The arm turns a servo's output into a push on a model car's steering link. With the shaft's end as datum, the spline runs 5 mm down from it: 20 teeth, 3.9 mm over the tips and 3.5 at the roots at its foot, narrowing by 1° a side toward the end. The shaft has a hole for an M2 x 6 thread-rolling screw with a 4.1 mm head, and the case round the shaft lies 5.3 mm below the datum.

The link's ball stud forms its own thread in a 1.9 mm hole, 13.8 mm from the axis, and seats 4.3 mm above the datum. It loads the arm sideways with up to 14 N, in both directions. There must be no play on the spline. We build 200,000 a year.

A tight spline and a self-formed thread strain the material for good, so the arm is moulded in PA6 with 30% glass.

The splined socket follows the shaft's taper. It is 0.03 mm loose at the mouth and 0.03 tight at its floor, so it starts easily and grips over its inner half. The screw clamps a floor 1.9 mm thick onto the shaft's end, which leaves 4.1 mm of the screw in the shaft. A shallow well takes the head.

The blade is 2 mm thick and tapers from 8.8 to 4.4 mm. Beside the hub it is about 7.5 wide, and 14 N at 9.7 mm gives 136 / (2 x 7.5² / 6) = 7 MPa, far below what the material bears. A boss 5 mm across and 4.2 high gives the stud its thread length. The gate is at the root, so the flows meet beyond the link hole.

CAD program (build123d, mm):

```python
"""Arm. z = 0 is the underside of the blade, 0.5 mm above the shaft's end."""

import math
from build123d import *

DRAFT, STEEP_DRAFT = 0.5, 10  # on walls, and on low details
EDGE_R = 0.2
LEAD_IN = 0.3
ARM_CLEAR_D = 2.2
HUB_D = 8.2
HUB_H = 5
NECK_D = 6
NECK_H = 0.5
BLADE_T, BLADE_ROOT_D, BLADE_TIP_W, BLADE_EDGE_R = 2, 8.8, 4.4, 0.3
ARM_REACH, BOSS_D, BOSS_H, BOSS_DROP, LINK_HOLE_D = 13.8, 5, 3.8, 0.4, 1.9
WELL_D, WELL_DEPTH = 6.2, 0.6
SPLINE_TEETH, SPLINE_D, SPLINE_ROOT_D, SPLINE_L, SPLINE_DRAFT = 20, 3.9, 3.5, 5, 1  # the 20T spline of micro servos
SPLINE_GAP, SPLINE_PRESS = 0.03, 0.03  # on the diameter: the arm's socket is loose at its mouth and tight at its floor
BELOW = (Align.CENTER, Align.CENTER, Align.MAX)
ABOVE = (Align.CENTER, Align.CENTER, Align.MIN)


def level(z):
    return Plane.XY.offset(z)


def lean(height, draft=DRAFT):
    """How far a drafted wall moves over that height."""
    return height * math.tan(math.radians(draft))


def extrude_drafted(amount, angle=DRAFT, blend=0, mode=Mode.ADD):
    """Extrudes the last level sketch up or down, so that it narrows on its way; blend rounds the far end."""
    prism = extrude(amount=amount, dir=(0, 0, 1), mode=Mode.PRIVATE)
    start = prism.faces().sort_by(Axis.Z)[0 if amount > 0 else -1].center()
    neutral = Plane(start, z_dir=(0, 0, amount))
    solids = [s.draft(s.faces().filter_by(lambda f: abs(f.normal_at().Z) < 0.01), neutral, angle) for s in prism.solids()]
    if blend:
        solids = [s.fillet(blend, flat_edges(s, start.Z + amount)) for s in solids]
    return add(solids, mode=mode)


def polar(radius, degrees):
    return radius * math.cos(math.radians(degrees)), radius * math.sin(math.radians(degrees))


def cut_lead_in(x, z, diameter, way, size=LEAD_IN, slope=45):
    """Countersinks the mouth of a bore, which runs up (way = 1) or down (-1) from z."""
    mouth = diameter / 2 + size
    with BuildPart(Plane((x, 0, z), z_dir=(0, 0, way))) as sink:
        Cone(mouth, 0, lean(mouth, slope), align=ABOVE)
    add(sink.part, mode=Mode.SUBTRACT)


def serration(gap=0):
    """The output spline."""
    step = 360 / SPLINE_TEETH
    tooth = ((SPLINE_ROOT_D, -0.4), (SPLINE_D, -0.12), (SPLINE_D, 0.12), (SPLINE_ROOT_D, 0.4))
    with BuildSketch() as plan:
        Polygon(*[polar(d / 2 + gap, (k + part) * step) for k in range(SPLINE_TEETH) for d, part in tooth], align=None)
    return plan.sketch


def flat_edges(part, z):
    return part.edges().filter_by(Plane.XY).filter_by_position(Axis.Z, z - 0.001, z + 0.001)


def rim(part, x, z, diameter, y=0):
    """The round edge of that diameter about (x, y, z)."""
    rounds = part.edges().filter_by(GeomType.CIRCLE)
    return [e for e in rounds if abs(2 * e.radius - diameter) < 0.02 and (e.arc_center - Vector(x, y, z)).length < 0.01]


mouth = -HUB_H - NECK_H
with BuildPart() as arm:
    # Tapering blade and link boss
    tangent = math.degrees(math.atan2(BLADE_TIP_W / 2, ARM_REACH) + math.acos(BLADE_ROOT_D / 2 / math.hypot(BLADE_TIP_W / 2, ARM_REACH)))
    with BuildSketch():
        with BuildLine():
            root = ThreePointArc(polar(BLADE_ROOT_D / 2, tangent), (-BLADE_ROOT_D / 2, 0), polar(BLADE_ROOT_D / 2, -tangent))
            Polyline(root @ 1, (ARM_REACH, -BLADE_TIP_W / 2), (ARM_REACH, BLADE_TIP_W / 2), root @ 0)
        make_face()
    extrude_drafted(BLADE_T, 2 * DRAFT)
    fillet(flat_edges(arm, BLADE_T).filter_by(lambda e: e.center().X < ARM_REACH - 1), BLADE_EDGE_R)
    with Locations((ARM_REACH, 0)):
        Cone(BOSS_D / 2, BOSS_D / 2 - lean(BOSS_H, 2 * DRAFT), BOSS_H, align=ABOVE)
        Cone(BOSS_D / 2 - lean(BOSS_DROP, 2 * STEEP_DRAFT), BOSS_D / 2, BOSS_DROP, align=BELOW)
    fillet(flat_edges(arm, BOSS_H), BLADE_EDGE_R)
    with Locations((ARM_REACH, 0, -BOSS_DROP)):
        Cylinder(LINK_HOLE_D / 2, BOSS_DROP + BOSS_H, align=ABOVE, mode=Mode.SUBTRACT)
    chamfer(rim(arm, ARM_REACH, BOSS_H, LINK_HOLE_D), EDGE_R)

    # Hub with its neck, and the well for the screw head
    Cone(HUB_D / 2 - lean(HUB_H), HUB_D / 2, HUB_H, align=BELOW)
    fillet(flat_edges(arm, -HUB_H), EDGE_R)
    with Locations((0, 0, -HUB_H)):
        Cone(NECK_D / 2 - lean(NECK_H, 2 * DRAFT), NECK_D / 2, NECK_H, align=BELOW)
    with Locations((0, 0, BLADE_T)):
        Cone(WELL_D / 2 - lean(WELL_DEPTH, STEEP_DRAFT), WELL_D / 2, WELL_DEPTH, align=BELOW, mode=Mode.SUBTRACT)

    # Splined socket, which grips over its inner half; the screw clamps its floor onto the shaft's end
    with BuildSketch(level(mouth)):
        add(serration(SPLINE_GAP / 2))
    with BuildSketch(level(mouth + SPLINE_L)):
        add(serration(-SPLINE_PRESS / 2 - lean(SPLINE_L, SPLINE_DRAFT)))
    loft(ruled=True, mode=Mode.SUBTRACT)
    cut_lead_in(0, mouth, SPLINE_D, 1)
    with Locations((0, 0, mouth)):
        Cylinder(ARM_CLEAR_D / 2, BLADE_T - mouth, align=ABOVE, mode=Mode.SUBTRACT)

result = arm.part
```
